The cover of a robotic mower has bright accent panels let into its grey shell. This one lies along the left shoulder, ahead of the top panel. Datum: the ground under the middle of the drive axle; x left, y aft, z up.

- It must continue the cover's outer surface. The shell's bed lies 3.5 mm under that surface.
- The bed runs from about x = 79 to 136, and from the front slope, where the panel ends at z = 175, back to the top panel's seam at y = 100. An open slot, about 13 mm wide, parts it from the wheel arch and runs on round its front end. The panel reaches out over this slot, to x = 141. The other visible gaps are 0.5 mm.
- Two wells in the shell, 8.7 mm wide, have their seats at (103, -78, 207) and (98, 62, 243). Screws of 3.5 x 13 mm come up through 3 mm of shell there. None may show from outside.
- Full sun, rain, hedge twigs and cleaning cloths.
- One to a mower, 20,000 a year.

Colour and shine have to last in full sun, and scratches mustn't show another colour beneath. I mould the strip in red ASA, coloured right through, against a polished cavity. That also saves painting.

The skin is 3 mm thick and follows the cover's surface. Over a bed 3.5 mm deep this leaves 0.5 mm of air, so small errors in either moulding don't lift the edges.

Two 7.5 mm bosses on the back reach down into the shell's wells. They set the strip's height and take the screws from below, so the outside stays unbroken. The cored holes are about 16 mm deep, and the screws use 10 mm of that.

The bosses' walls are 2.7 mm thick where they meet the 3 mm skin, and over about 1.8 mm a polished face shows sink marks. With plain feet and pins 0.5 mm shorter and flat-ended, the thickest spot there would be about 3.9 mm. So a ring groove, 1 mm deep and 2 mm wide, runs round each foot in the skin's back, and the core pins end 2.4 mm under the face, with their ends ground to the skin's slope and keyed against turning. This brings the thickest spot down to 3.3 mm. It is at the front boss, where the skin slopes by 23°; a 1.8 mm wall under a level skin gives 3.3 mm too. Flat-ended pins would leave 3.6 mm, even with the groove. Where the joint line crosses the front boss's groove, 1.55 mm of skin is left. That still fills, and the screw's pull stays between boss and shell.

A joint line, 1.6 mm wide and 0.45 mm deep, runs along the face. Holes and bosses point along the mould's draw.

The model, in CadQuery:

```python
"""Left strip."""

import math
import cadquery as cq

UP, DOWN = (0, 0, 1), (0, 0, -1)
DRAFT = 0.7
PILOT = 2.7
BOSS = 7.5
WALL = 3.0
GAP = 0.5  # between panels
STRIP_Y, STRIP_Z = 100, 175  # the strips' seam with the top panel, and their lower edge
ROOF = [(-170, 186, 80, 183, 129, 177, 92), (-110, 218, 79, 215, 128, 208, 126), (-60, 240, 79, 236, 124, 229, 154),
        (-10, 254, 78, 251, 121, 244, 175), (45, 265, 78, 262, 118, 256, 192), (100, 272, 76, 268, 114, 262, 204),
        (150, 274, 73, 271, 100, 267, 208), (200, 275, 70, 272, 90, 268, 209), (250, 275, 64, 272, 82, 267, 206),
        (295, 274, 56, 271, 74, 265, 198), (340, 265, 50, 263, 66, 257, 184), (385, 246, 46, 244, 62, 238, 160), (430, 221, 44, 219, 60, 213, 130)]
PROW = [(120, [(0, -175, 50), (104, -169, 40), (170, -152, 0), (170, 150, 0)]), (290, [(0, -63, 50), (104, -57, 40), (167, -40, 0), (167, 150, 0)])]
RED_BED = [(0, 314, 20), (58, 311, 28), (75, 200, 40), (79, -104, 10), (108, -141, 2), (142, -131, 2), (141, 100, 5), (134, 133, 2), (198, 223, 0), (198, 450, 0)]
STRIP_LINE = [(70, -82), (104, -76), (115, -50), (112, 80), (70, 103)]  # the joint line on each strip
STRIP_WELLS = [(103, -78, 207), (98, 62, 243)]
FOOT_GROOVE, PIN_COVER = (2, 1), 2.4  # against sink marks: width and depth of the groove round each boss's foot, and the skin over the core pins' ends


def both(half):
    """A closed outline from its left half, corner by corner: (x, y, z, blend)."""
    return [*half, *[(-x, *rest) for x, *rest in reversed(half) if x]]


def level(z, half):
    """The same at one height, from (x, y, blend)."""
    return both([(x, y, z, r) for x, y, r in half])


def facing(points):
    return sum((a.cross(b) for a, b in zip(points, points[1:] + points[:1])), cq.Vector()).normalized()


def inset(rings, wall):
    """The corners of all rings, moved into the body by wall, square to every face that meets there."""
    net = [[cq.Vector(c[:3]) for c in ring] for ring in rings]
    turn = math.copysign(1, facing(net[0]).dot(sum(net[-1], cq.Vector()) - sum(net[0], cq.Vector())))
    axes = [cq.Vector(1, 0, 0), cq.Vector(0, 1, 0), cq.Vector(0, 0, 1)]
    moved = []
    for i, ring in enumerate(net):
        cap = facing(ring) * (turn * (1 if i else -1)) if i in (0, len(net) - 1) else None
        moved.append([])
        for j, p in enumerate(ring):
            normals = [(((ring[(j + b) % len(ring)] - p) * b).cross((net[i + a][j] - p) * a) * turn).normalized()
                       for a in (-1, 1) for b in (-1, 1) if 0 <= i + a < len(net)]
            if cap is not None:
                normals += [cap] * 50
            u, v, w = (sum((n * n.dot(e) for n in normals), e * 0.01) for e in axes)
            push = sum(normals, cq.Vector()) * -wall
            step = cq.Vector(push.dot(v.cross(w)), u.dot(push.cross(w)), u.dot(v.cross(push))) * (1 / u.dot(v.cross(w)))
            if cap is not None:
                step = step - cap * (step.dot(cap) + wall)
            moved[-1].append(p + step)
    return moved


def outline(points, blends):
    """A closed wire of straights and arcs, from its corners and the length of the blend at each."""
    ends = []
    for j, (p, length) in enumerate(zip(points, blends)):
        sides = (points[j - 1], points[(j + 1) % len(points)])
        ends.append([p + (q - p) * min(length / (q - p).Length, 0.48) for q in sides])
    edges = []
    for p, length, (a, b), (c, _) in zip(points, blends, ends, ends[1:] + ends[:1]):
        if length:
            edges.append(cq.Edge.makeBezier([a, p, b]))
        edges.append(cq.Edge.makeLine(b, c))
    return cq.Wire.assembleEdges(edges)


def form(rings, wall=0.0, smooth=False):
    """A solid lofted through rings of corners (x, y, z, blend), less wall all round (more, if negative).
    The first and last ring are flat."""
    wires = []
    for ring, points in zip(rings, inset(rings, wall)):
        up, blends = facing(points), []
        for j, p in enumerate(points):
            before, after = p - points[j - 1], points[(j + 1) % len(points)] - p
            bend = before.getAngle(after) * math.copysign(1, before.cross(after).dot(up))
            r = ring[j][3]
            blends.append(max(r - wall * math.tan(bend / 2), 0.5) if r else 0)
        wires.append(outline(points, blends))
    return cq.Workplane(obj=cq.Solid.makeLoft(wires, not smooth))


def prism(corners, height):
    """A flat outline of corners (x, y, z, blend), extruded upwards."""
    wire = outline([cq.Vector(c[:3]) for c in corners], [c[3] for c in corners])
    return cq.Workplane(obj=cq.Solid.extrudeLinear(wire, [], cq.Vector(0, 0, height)))


def peg(at, way, d, length):
    """A round boss or core pin, d across at its free end `at`, that widens along way."""
    foot = d / 2 + length * math.tan(math.radians(DRAFT))
    return cq.Workplane(obj=cq.Solid.makeCone(d / 2, foot, length, cq.Vector(at), cq.Vector(way)))


def grown(ring, by, shift=(0, 0, 0)):
    """A flat ring, wider all round and shifted."""
    points, out = [cq.Vector(c[:3]) for c in ring], []
    up = facing(points)
    for j, p in enumerate(points):
        m, n = (v.normalized().cross(up) for v in (p - points[j - 1], points[(j + 1) % len(points)] - p))
        reach = by / (1 + m.dot(n))
        r = ring[j][3]
        out.append((*(p + (m + n) * reach + cq.Vector(shift)).toTuple(), max(r + reach * m.cross(n).dot(up), 0.5) if r else 0))
    return out


def pilot(at, depth):
    """The cored hole for a thread-forming screw, from its mouth at `at`, with a lead-in."""
    r = PILOT / 2
    return (
        cq.Workplane("XZ", origin=at)
        .polyline([(0, -0.5), (r + 0.5, -0.5), (r + 0.5, 0), (r + 0.08, 0.5), (r + 0.08 - depth / 95, depth), (0, depth)])
        .close()
        .revolve(360, (0, 0, 0), (0, 1, 0))
    )


def roof(d):
    return form([both([(0, y, top, 60), (x1, y, z1, 30), (x2, y, z2, 7), (210, y, z3, 0), (212, y, 70, 0)]) for y, top, x1, z1, x2, z2, z3 in ROOF], d, smooth=True)


def hump(d):
    """The front of the body between the arches."""
    return form([level(z, plan) for z, plan in PROW], d).intersect(roof(d))


def red_bed():
    """All that lies over the bed of the red panels, less the gap."""
    ring = grown(level(160, RED_BED), -1.5)
    return form([ring, grown(ring, 140 * math.tan(math.radians(1)), (0, 0, 140))], GAP)


def make_left_strip():
    """The hump's skin over its bed, with screw bosses on its back."""
    length = STRIP_Y - GAP / 2 + 200
    within = red_bed().intersect(
        cq.Workplane("XY").box(219, length, 320 - STRIP_Z, centered=False).translate((1, -200, STRIP_Z))
    )

    # the hollow, with a groove round the foot of each boss
    width, deep = FOOT_GROOVE
    hollow, groove_roof = hump(WALL), roof(WALL - deep)
    for x, y, z in STRIP_WELLS:
        groove = peg((x, y, z + 20), DOWN, BOSS + 0.3 + 2 * width, 15)  # 0.3 for the bosses' draft
        hollow = hollow.union(groove.intersect(groove_roof)).cut(peg((x, y, z), UP, BOSS, 40))
    strip = hump(0).intersect(within).cut(hollow)

    pin_roof = roof(PIN_COVER)
    for well in STRIP_WELLS:
        strip = strip.cut(pilot(well, 17).intersect(pin_roof))  # the pins' ends follow the skin's slope, so they are keyed

    # the joint line
    field = [(x, y, 200, 8) for x, y in STRIP_LINE]
    line = prism(grown(field, 0.8), 90).cut(prism(grown(field, -0.8, (0, 0, -1)), 95)).cut(roof(0.45))
    return strip.cut(line)


result = make_left_strip()
```
